Each of a drone's eight motors needs a seat on the end of its support tube; that makes 400 a year. The datum is where the rotor's axis crosses the tube's axis, with x away from the craft and z toward the propeller. The tube comes from -x, ends at x -34 and is turned to 24.9 mm, with a 3 mm cross-hole along y at x -43. The motor, 63 mm across, stands on z 0. It has four M3 threads on a 32 mm circle, at 45 degrees to x, three 3 mm drain holes 26 mm from its axis, toward +x, +y and -y, a spigot 20 mm across and 1.5 mm deep, a bearing of 16 mm outside diameter that needs backing, and a shaft screw that turns 3.7 mm below the face. Three 3.4 mm leads leave the tube at z -6.5 and enter the motor at x -24.2. Thrust is 60 N either way along z, and torque 1.5 N m. Half the motors hang upside down in rain.

Setting the motor's face level with the tube's axis means that socket, seat and cable way overlap in a small space. I mill the mount from 6061 aluminium in four set-ups.

The socket is bored 25 mm and 35 mm deep, with a 1.3 mm wall that grows to 2.5 mm in a collar at its mouth. There the moment is 60 N x 69 mm = 4.1 N m. A 1.2 mm slit and an M3 pinch screw clamp the tube, and a spring pin through both sets the rotor's axis.

The seat is a disc only 1.6 mm thick. It is carried by a ridge that tapers outward from the socket, and by a 2 mm cross rib. A ring groove takes the spigot and leaves a land that backs the bearing's outer ring. Inside it, a recess 4.2 mm deep clears the shaft screw. A rounded pocket 8.5 mm deep turns the leads from tube to motor. Three 3 mm holes drain the seat.

CAD program (build123d, mm):

```python
"""Motor mount. The motor stands on z = 0; the support tube, here called the prong, comes from -x."""

import math
from build123d import *

ROTOR_R = 1284 / 2
M3_CLEAR = 3.4
DOWEL_D = 3
TUBE_D = 25
HINGE_R = 274
LEAF_T = 7
FORK_R = HINGE_R + LEAF_T
PRONG_START = 77
PRONG_L = 250
MOUNT_D, MOUNT_T, MOUNT_CHAMFER = 62, 1.6, 0.6
MOUNT_SOCKET_D, MOUNT_SOCKET, MOUNT_COLLAR_D, MOUNT_COLLAR_BLEND = 27.6, (-69, -32.5), 30, 3.5
MOUNT_DOWEL_X = -43
MOUNT_RIDGE, MOUNT_RIB_T, MOUNT_RIB_H, MOUNT_RIB_Y = (-30, 22), 2, 6, (12, 24)
MOUNT_LUG_W, MOUNT_LUG_L, MOUNT_PINCH_Z, MOUNT_SLIT = 12, 10, -17.5, 1.2
MOUNT_SAW_D, MOUNT_SAW_END = 40, (-55, -29)
MOTOR_PCD, MOTOR_SCREW_SEAT = 32, -3
LEAD_HOLE_D = 11
LEAD_Z = -6.5
LEAD_WAY_L = 6
LEAD_POCKET, LEAD_POCKET_X, LEAD_POCKET_R, SCREW_ROOM_DEPTH = (15, 19, 8.5), -23, 5, 4.2
SPIGOT_D = 20
SPIGOT_H = 1.5
DRAIN_R = 26
DRAIN_D = 3
BEARING_OD = 16
BEARING_RING_D = 13.6
MIN = (Align.CENTER, Align.CENTER, Align.MIN)
MAX = (Align.CENTER, Align.CENTER, Align.MAX)
FLIP = Rot(180, 0, 0)


def on_arm(angle, r, side=0):
    """The point that lies r out from the origin, at an angle from x, and side to the left of that line."""
    c, s = math.cos(math.radians(angle)), math.sin(math.radians(angle))
    return r * c - side * s, r * s + side * c


def both_sides(points):
    return [*points, *[(-x, y) for x, y in reversed(points)]]


def bore(plane, d, depth):
    """A hole in the piece being built, from the plane's origin against its normal."""
    return plane.location * Solid.make_cylinder(d / 2, depth, Plane.XY.offset(-depth))


MOTOR_HOLES = [on_arm(a, MOTOR_PCD / 2) for a in (45, 135, 225, 315)]
DRAIN_HOLES = [on_arm(a, DRAIN_R) for a in (0, 90, 270)]


def tube(d, wall, length, holes=(), dowels=()):
    """A length of tube on z = 0, with cross holes along x; each dowel's hole is its height and its depth from +x."""
    with BuildPart() as piece:
        Cylinder(d / 2, length, align=MIN)
        Hole(d / 2 - wall)
        for z, size, depth in [(z, 3.2, d) for z in holes] + [(z, DOWEL_D, depth) for z, depth in dowels]:
            add(bore(Plane((d / 2 + 1, 0, z), z_dir=(1, 0, 0)), size, depth + 2), mode=Mode.SUBTRACT)
    return piece.part


MOUNT_BORE_END = FORK_R + PRONG_START + PRONG_L - ROTOR_R
MOUNT_PINCH_X = MOUNT_SOCKET[0] + MOUNT_LUG_L / 2
SPIGOT_GROOVE = (SPIGOT_D + 0.05, BEARING_OD - 0.4, SPIGOT_H + 0.3)


def washer(outer, inner, thick):
    return tube(outer, (outer - inner) / 2, thick)


radius = MOUNT_SOCKET_D / 2
with BuildPart() as mount:
    with BuildSketch(Plane.YZ.offset(MOUNT_SOCKET[0])):
        Circle(radius)
    extrude(amount=MOUNT_RIDGE[1] - MOUNT_SOCKET[0])
    with BuildSketch(Plane.XZ):
        Polygon((MOUNT_RIDGE[0], -radius), (MOUNT_RIDGE[0], -radius - 1), (MOUNT_RIDGE[1], -radius - 1), (MOUNT_RIDGE[1], -MOUNT_T), align=None)
        with Locations((MOUNT_SOCKET[1], 0)):
            Rectangle(MOUNT_D, MOUNT_D, align=(Align.MIN, Align.MIN))
    extrude(amount=MOUNT_D, both=True, mode=Mode.SUBTRACT)
    with Locations(Plane.YZ.offset(MOUNT_SOCKET[0] + MOUNT_LUG_L)):
        Cylinder(MOUNT_COLLAR_D / 2, MOUNT_LUG_L, align=MAX)
        Cone(MOUNT_COLLAR_D / 2, radius, MOUNT_COLLAR_BLEND, align=MIN)
    with BuildPart() as disc:
        Cylinder(MOUNT_D / 2, MOUNT_T, align=MAX)
        chamfer(disc.edges().sort_by(Axis.Z)[0], MOUNT_CHAMFER)
    with BuildSketch(Plane.YZ):
        Polygon(*both_sides([(MOUNT_RIB_Y[0], -MOUNT_RIB_H), (MOUNT_RIB_Y[1], -MOUNT_T)]), align=None)
    extrude(amount=MOUNT_RIB_T / 2, both=True)
    with BuildSketch(Plane.XZ):
        with Locations((MOUNT_PINCH_X, MOUNT_PINCH_Z / 2)):
            SlotCenterToCenter(-MOUNT_PINCH_Z, MOUNT_LUG_L, rotation=90)
    extrude(amount=MOUNT_LUG_W / 2, both=True)
    with Locations(Plane((MOUNT_SOCKET[0], 0, 0), z_dir=(-1, 0, 0))):
        CounterSinkHole(TUBE_D / 2, TUBE_D / 2 + 0.5, MOUNT_BORE_END - MOUNT_SOCKET[0], 90)
    with BuildSketch(Plane.XZ):
        with Locations((MOUNT_SAW_END[0] - 20, MOUNT_SAW_END[1])):
            SlotCenterToCenter(40, MOUNT_SAW_D)
    extrude(amount=MOUNT_SLIT / 2, both=True, mode=Mode.SUBTRACT)
    pinch = Plane((MOUNT_PINCH_X, MOUNT_LUG_W / 2, MOUNT_PINCH_Z), z_dir=(0, 1, 0))
    add([bore(pinch, M3_CLEAR, MOUNT_LUG_W / 2), bore(pinch, 3, MOUNT_LUG_W), bore(Plane((MOUNT_DOWEL_X, TUBE_D, 0), z_dir=(0, 1, 0)), DOWEL_D, 2 * TUBE_D)], mode=Mode.SUBTRACT)
    # a groove for the motor's spigot leaves a land, which backs the outer ring of the lower bearing; room for the shaft screw, and the way of the leads
    with Locations(FLIP):
        add(washer(*SPIGOT_GROOVE), mode=Mode.SUBTRACT)
    add(bore(Plane.XY, BEARING_RING_D, SCREW_ROOM_DEPTH), mode=Mode.SUBTRACT)
    with BuildSketch():
        with Locations((LEAD_POCKET_X, 0)):
            RectangleRounded(*LEAD_POCKET[:2], LEAD_POCKET_R)
    extrude(amount=-LEAD_POCKET[2], mode=Mode.SUBTRACT)
    add(bore(Plane((MOUNT_BORE_END, 0, LEAD_Z), z_dir=(-1, 0, 0)), LEAD_HOLE_D, LEAD_WAY_L), mode=Mode.SUBTRACT)
    with Locations(*[Plane((x, y, MOTOR_SCREW_SEAT - 10), z_dir=(0, 0, -1)) for x, y in MOTOR_HOLES]):
        CounterBoreHole(M3_CLEAR / 2, 6.5 / 2, 10, 20)
    with Locations(*DRAIN_HOLES):
        Hole(DRAIN_D / 2)

result = mount.part
```
